- Flat link that pulls a prosthetic finger closed. It must also be the piece that breaks first, and let a knocked finger fold.
- Ends: a 2.98 mm crank pin, and a 2.5 mm pin in the drive nut, 20.4 mm apart under pull. The nut's slot is 1.7 mm wide.
- In a knock the crank pin moves 3.3 mm toward the nut's pin, then must stop solidly.
- A spring between them pushes the crank pin back: 3.6 mm outside, 14.9 mm long as fitted. It sits on a guide with a head of 3.7 x 0.6 mm, and a stem of 2.2 mm that reaches 10.1 mm beyond the head.
- With the crank pin taken out, spring and guide must stay in place, no more than 0.15 mm forward.
- Must hold 1.13 kN without stretching, and tear before 1.6 kN, where the thrust bearing dents.
- Greased, unsealed. 1,200 a year, plus spares.

The window between the pins holds the spring, so the pull runs in two rails beside it. Each is 0.85 mm wide in 1.5 mm strip: 2.55 mm² together. At 1.13 kN they see 443 MPa. Hard phosphor bronze yields at about 500 and tears near 560, which is 1.43 kN, inside the range asked. The material also runs well on steel pins. Beside each pin at least 1 mm of width is left on either side, more than a rail has, so the rails decide.

The outline is laser cut from strip and the nut-pin hole reamed to 2.54 mm.

The window is 3.8 mm wide and ends 17 mm from the crank pin. There an anvil, 1.5 mm long and 1.7 mm wide, stands inside the spring. The guide's stem meets it after 3.3 mm, which ends the give. At the other end the window narrows to the 3.1 mm eye. These shoulders catch the 3.7 mm head 0.15 mm forward of its working place when the pin is out.

CAD program (OpenSCAD, mm):

```openscad
// Fuse link. Its origin is on the crank pin, which the code calls the drive pin.
// The anvil at its window's end centres the return spring, and ends the give.

$fn = 96;

FUSE_L = 20.4;
FUSE_W = 4.6;
FUSE_T = 1.5;
FUSE_RAIL = 0.85;
FUSE_TAIL = 0.6;
FUSE_EYE = 3.1;
FUSE_EYE_WALL = 1;
FUSE_WINDOW = [17, 3.8];
ANVIL = [1.5, 1.7];
GUIDE_HEAD = [3.7, 0.6];
GUIDE_LIFT = 0.15;
LINK_PIN_D = 2.5;
PIN_PLAY = 0.04;
DRIVE_PIN_D = 3;

end = FUSE_WINDOW[0];
inner = FUSE_WINDOW[1] / 2;
eye = FUSE_EYE / 2;
anvil_l = ANVIL[0];
anvil_w = ANVIL[1];
outer = inner + FUSE_RAIL;
shoulder = DRIVE_PIN_D / 2 - GUIDE_LIFT + inner - GUIDE_HEAD[0] / 2;
window_r = 0.2;

// A polygon from its upper edge, symmetric about the x axis.
module outline(edge) {
    polygon(concat(edge, [for (i = [len(edge) - 1 : -1 : 0]) [edge[i][0], -edge[i][1]]]));
}

module body() {
    translate([-FUSE_TAIL, 0]) circle(r = eye + FUSE_EYE_WALL);
    translate([FUSE_L + FUSE_TAIL, 0]) circle(d = FUSE_W);
    outline([
        [-FUSE_TAIL, eye + FUSE_EYE_WALL],
        [shoulder, outer],
        [end, outer],
        [FUSE_L + FUSE_TAIL, FUSE_W / 2]
    ]);
}

module window() {
    outline([
        [0, eye],
        [shoulder - inner + eye, eye],
        [shoulder, inner],
        [end - anvil_l, inner]
    ]);
    // The rounded slots beside the anvil run back into the window.
    for (side = [0, 1])
        mirror([0, side])
            translate([end - 2 * anvil_l, anvil_w / 2])
                offset(r = window_r) offset(delta = -window_r)
                    square([2 * anvil_l, inner - anvil_w / 2]);
}

linear_extrude(height = FUSE_T, center = true)
    difference() {
        body();
        window();
        circle(r = eye);
        translate([FUSE_L, 0]) circle(d = LINK_PIN_D + PIN_PLAY);
    }
```
